- Four push keys in the deck of an outdoor mower, which also keep rain out of the electronics below.
- Datum: the circuit board's top face, at the middle of the key row.
- Four switches in a row, 15 mm apart, 5 mm tall.
- Deck: top at 11.4 mm, with an opening of 16.4 × 62.4 mm, corners 7 mm.
- Under the deck a rib 1.2 mm wide runs round the opening, its middle 1.7 mm outside a 16 × 62 mm outline. It ends 1.6 mm above the board.
- Screw bosses leave 11.4 mm on one long side of the row.
- Each key sinks about 0.6 mm under a finger, without pressing its neighbour.
- Sun, rain, cold mornings. 60,000 a year.

One piece of silicone can be keys and seal together, and it stays soft in the cold and in the sun. It is pressed in a simple two-part mould.

A flange 2 mm thick runs round the foot. The deck's rib squeezes it to 1.6 mm against the board, a fifth of its thickness, so water that enters the opening stops there. The flange reaches 3.3 mm beyond the pad and just clears the screw bosses.

The pad fills the opening and stands 0.4 mm above the deck, so fingers find it. Inside it is hollow, with walls a little over 1 mm and a 1.4 mm top that bends easily. Under each key a 4 mm post ends 0.3 mm above its switch, so nothing is pressed at rest. Three shallow grooves across the top thin it to 1 mm between the keys, so each one sinks by itself.

CAD program (build123d, mm):

```python
"""Keymat, in the mower's coordinates: the brief's datum lies at x = 156, y = 0, z = 201.6. The keys stand in a row along y, and z is up."""

import math
from build123d import *

DRAFT = 1  # degrees
DECK_Z = 213
KEYS_X, KEYS_L, KEYS_W, KEY_PITCH = 156, 16, 62, 15
DISPLAY_Z = 200
BOARD_T = 1.6
MAT_T = 2


def slope(depth, angle=DRAFT):
    return abs(depth) * math.tan(math.radians(angle))


def rectangle(length, width, r, x=0, y=0):
    return [(x + a * length / 2, y + b * width / 2, r) for a, b in ((1, 1), (-1, 1), (-1, -1), (1, -1))]


def outline(corners, grow=0.0, z=0.0):
    """A polygon through corners (x, y, radius), counter-clockwise, with rounded corners, grown outward."""
    points, arcs = [Vector(c[0], c[1], z) for c in corners], []
    for k, p in enumerate(points):
        a, b = (p - points[k - 1]).normalized(), (points[(k + 1) % len(points)] - p).normalized()
        turn, out = math.atan2(a.cross(b).Z, a.dot(b)), Vector(a.Y + b.Y, -a.X - b.X)
        p += out * (grow / (1 + a.dot(b)))
        r = max(corners[k][2] + math.copysign(1, turn) * grow, 0.3) if corners[k][2] else 0
        reach = r * math.tan(abs(turn) / 2)
        arcs.append((p - a * reach, p - out.normalized() * math.copysign(r / math.cos(turn / 2) - r, turn), p + b * reach))
    edges = []
    for arc, following in zip(arcs, arcs[1:] + arcs[:1]):
        if (arc[0] - arc[2]).length > 1e-6:
            edges.append(Edge.make_three_point_arc(*arc))
        edges.append(Edge.make_line(arc[2], following[0]))
    return Wire(edges)


def stack(corners, *levels):
    """A drafted solid: the outline at each (height, growth)."""
    return Solid.make_loft([outline(corners, grow, z) for z, grow in levels], ruled=True)


def turned(*profile):
    """A solid of revolution about z, from (radius, height) points."""
    return Solid.revolve(Face(Wire.make_polygon([(r, 0, z) for r, z in profile])), 360, Axis.Z)


def pegs(places, d, root, tip, angle=0.6):
    """Bosses, or the pins that form holes: d across at the tip, and drafted wider toward the root."""
    peg = turned((0, root), (d / 2 + slope(tip - root, angle), root), (d / 2, tip), (0, tip))
    return [Pos(p[0], p[1]) * peg for p in places]


def brick(x0, x1, y0, y1, z0, z1):
    return Solid.make_box(x1 - x0, y1 - y0, z1 - z0, Plane((x0, y0, z0)))


SWITCH_H = 5
KEYS = [(KEYS_X, (k - 1.5) * KEY_PITCH) for k in range(4)]

keys, board = rectangle(KEYS_L, KEYS_W, 7, KEYS_X), DISPLAY_Z + BOARD_T
with BuildPart() as mat:
    add(stack(keys, (board + 1, 0.1), (DECK_Z + 0.4, 0)))
    chamfer(mat.edges().group_by(Axis.Z)[-1], 0.4)
    add(stack(keys, (board, 3.3), (board + MAT_T, 3.2)))  # sealing flange
    add(stack(keys, (board - 1, -1.1), (DECK_Z - 1, -1.3)), mode=Mode.SUBTRACT)
    add(pegs(KEYS, 4, DECK_Z - 0.5, board + SWITCH_H + 0.3))
    add([brick(KEYS_X - 6, KEYS_X + 6, y - 0.5, y + 0.5, DECK_Z, DECK_Z + 1) for y in (-KEY_PITCH, 0, KEY_PITCH)], mode=Mode.SUBTRACT)  # hinges between the keys

result = mat.part
```
